Petrol for a small model engine is stored in a round, level vessel, of which this is the body; it must hold at least 10 ml once closed. It lies in a saddle of 24 mm diameter that begins 8 mm behind its front end and is 16 mm long, under two soldered bands 3.6 mm wide, centred 10.3 and 21.7 mm from that end. A 2 mm bracket stands directly in front of the saddle. Two turned ends are soldered in, each entering the bore by 1.2 mm. A filler neck 7 mm across with a 5.4 mm spigot goes on top. A hose barb 3.2 mm across with a 2.4 mm spigot goes at the bottom, as near the front as possible. Overall length may reach 45 mm. 300 a year.

The saddle sets a 24 mm outside diameter, so stock brass tube does most of the work: C260, sawn to length and drilled. Brass takes soft solder at all six joints.

A 1 mm wall gives the spigots of neck and barb enough depth for a lap joint. At 32 mm long, with the ends taking 2.4 mm, the volume is π/4 × 2.2² × 2.96 = 11.3 ml.

The neck's hole is 5.5 mm, which leaves the solder gap. It sits at mid-length, 16 mm from the front, where the 7 mm neck just fits in the 7.8 mm between the bands. The barb's 2.5 mm hole is directly opposite, 3 mm from the front end. There it clears the end's spigot by about 0.5 mm, and the barb stays 1.4 mm in front of the bracket.

The model, in CadQuery:

```python
"""Tank body, drawn with its axis along Z: the front end is at Z = 0, the rear end at Z = -32, and +Y is the top."""

import cadquery as cq

SOLDER_GAP = 0.1
BARB_SPIGOT_D = 2.4
TANK_D = 24
TANK_WALL = 1
TANK_L = 32
OUTLET_Y = 3

NECK_SPIGOT_D = 5.4

neck_hole = (
    cq.Workplane("XZ", origin=(0, TANK_D / 2, -TANK_L / 2))
    .circle((NECK_SPIGOT_D + SOLDER_GAP) / 2)
    .extrude(2 * TANK_WALL)
)
outlet_hole = (
    cq.Workplane("XZ", origin=(0, -TANK_D / 2, -OUTLET_Y))
    .circle((BARB_SPIGOT_D + SOLDER_GAP) / 2)
    .extrude(-2 * TANK_WALL)
)

tank = (
    cq.Workplane("XY")
    .circle(TANK_D / 2)
    .circle(TANK_D / 2 - TANK_WALL)
    .extrude(-TANK_L)
    .cut(neck_hole)
    .cut(outlet_hole)
)

result = tank
```
